- Round, easily wiped work surface about the measuring head of a laboratory instrument. A small side-emitting lamp shines into it, so it should pass light to its rim.
- Datum: the drop's axis. The stage's centre lies 47 mm behind it.
- Its rear part lies in a round recess of 182 mm; its front stands free.
- It rests on a tower top 125 mm wide, whose front edge is 22.5 mm ahead of the datum. The head's plate is 7.5 mm above the tower; seals take 0.5 mm below the stage and 2 mm above.
- Passing through it: a motor mount within 19.3 mm of the datum; 8.5 mm posts at (0, -115) and (±12, -42); a 16 mm boss at (0, -89); the 5 mm lamp at (-13, -63); leads at (13, -63).
- A hand may rest on the rim with 20 N.
- Water, ethanol, dilute bleach; 3,000 a year.

Glass passes the light, and neither bleach, ethanol nor daily wiping dulls it; acrylic would craze under ethanol. Soda-lime sheet is enough, cut and drilled, with no tool to pay for.

The thickness follows from the stack: 7.5 - 0.5 - 2 = 5 mm. At the sides the disc overhangs the tower by 26.5 mm. With 20 N on the rim, carried by a strip about 50 mm wide, the stress is 20 x 26.5/(50 x 25/6) = 2.5 MPa, low for glass.

I make the disc 178 mm across, which leaves 2 mm to the wall of the recess. The holes clear what passes through by 0.75 to 1.2 mm: 41 mm for the motor mount, 10 for the posts, 18 for the boss, 7 for lamp and leads. No metal then touches glass. The outer edges have a ground 0.5 mm chamfer against chipping and cut fingers.

The model, in CadQuery:

```python
"""Stage."""

import cadquery as cq

DISC_Y = 120
HEAD_Y = 167
REACH = 89
STAGE_D = 178
STAGE_T = 5
STAGE_EDGE = 0.5
POSTS, LED_AT, LEAD_AT = [(0, -115), (-12, -42), (12, -42)], (-13, -63), (13, -63)
FLANGE_D = 15
STAGE_HOLES = [(41, (0, 0)), *[(10, at) for at in POSTS], (FLANGE_D + 3, (0, -REACH)), (7, LED_AT), (7, LEAD_AT)]

stage = cq.Workplane("XY").moveTo(0, DISC_Y - HEAD_Y).circle(STAGE_D / 2)
for d, at in STAGE_HOLES:
    stage = stage.moveTo(*at).circle(d / 2)
stage = stage.extrude(STAGE_T)
stage = stage.edges(cq.selectors.RadiusNthSelector(-1)).chamfer(STAGE_EDGE)

result = stage
```
